A factory robot's control panel sits in a recess in its front wall. This part closes the recess at the back and carries the panel.

- The recess has two upright cheeks of 1.5 mm sheet, 500 mm apart and 80 mm deep. It runs from 552 mm above the floor up to a lid at 860 mm.
- The panel leans back by 10 degrees, starting at the wall's face at the bottom.
- Measured up the slope, the panel is 440 mm wide, from 22 to 300 mm. Its M4 screws are 203 mm either side of the middle, at 35 and 287 mm, and come from the front.
- Devices reach up to 38 mm behind it, within 185 mm of the middle and from 50 to 275 mm up the slope.
- A hand presses with 100 N.
- The workshop takes the panel off from outside. 100 a year.

The panel comes off toward the front, so its threads must stay in the robot. This part is a fixed surround with clinch nuts in four 5.4 mm holes.

It is 1.5 mm DC01, laser-cut and bent into a shallow channel 500 mm wide, which just fits between the cheeks. Its two side flanges point backward and are spot-welded to them. At 10 degrees a slope of 313 mm rises 308 mm, from the recess's floor to the lid. Its top lies 54 mm back, so the 20 mm flanges still end within the 80 mm cheeks.

A window of 380 x 232 mm lets all devices through and leaves a border of 60 mm at the sides for nuts and stiffness. The flanges begin 6 mm above the lower edge, clear of the front wall's edge.

CAD program (CadQuery, mm):

```python
"""Console back, drawn lying flat: x runs across from the middle, y up the slope from the lower edge, and z = 0 is the face that carries the panel."""

import cadquery as cq

SKIN = 1.5
CLINCH_HOLE = {4: 5.4, 5: 6.4, 6: 8.7}
SIDES = (-1, 1)  # left and right
CONSOLE_W = 500
CONSOLE_SLOPE = 313
PANEL_W = 440
PANEL_SCREWS = [(u, v) for u in (-203, 203) for v in (35, 287)]

FOLD = 2 * SKIN  # what a bend takes of each face
FLANGE = 20

x = CONSOLE_W / 2

inside = (
    cq.Workplane("XY", origin=(0, 0, -FLANGE))
    .box(CONSOLE_W - 2 * SKIN, CONSOLE_SLOPE, FLANGE - SKIN, centered=(True, False, False))
    .edges("|Y and >Z")
    .fillet(SKIN)
)
part = (
    cq.Workplane("XY", origin=(0, 0, -FLANGE))
    .box(CONSOLE_W, CONSOLE_SLOPE, FLANGE, centered=(True, False, False))
    .edges("|Y and >Z")
    .fillet(FOLD)
    .cut(inside)
)

# the flanges begin above the front wall's edge
notches = (
    cq.Workplane("XY")
    .pushPoints([(s * (x - FOLD / 2), FOLD) for s in SIDES])
    .rect(FOLD, 2 * FOLD)
    .extrude(-FLANGE)
)
window = (
    cq.Workplane("XY", origin=(0, 164, 0))
    .rect(PANEL_W - 60, 232)
    .extrude(-SKIN)
    .edges("|Z")
    .fillet(8)
)
screw_holes = (
    cq.Workplane("XY")
    .pushPoints(PANEL_SCREWS)
    .circle(CLINCH_HOLE[4] / 2)
    .extrude(-SKIN)
)

result = part.cut(notches).cut(window).cut(screw_holes)
```
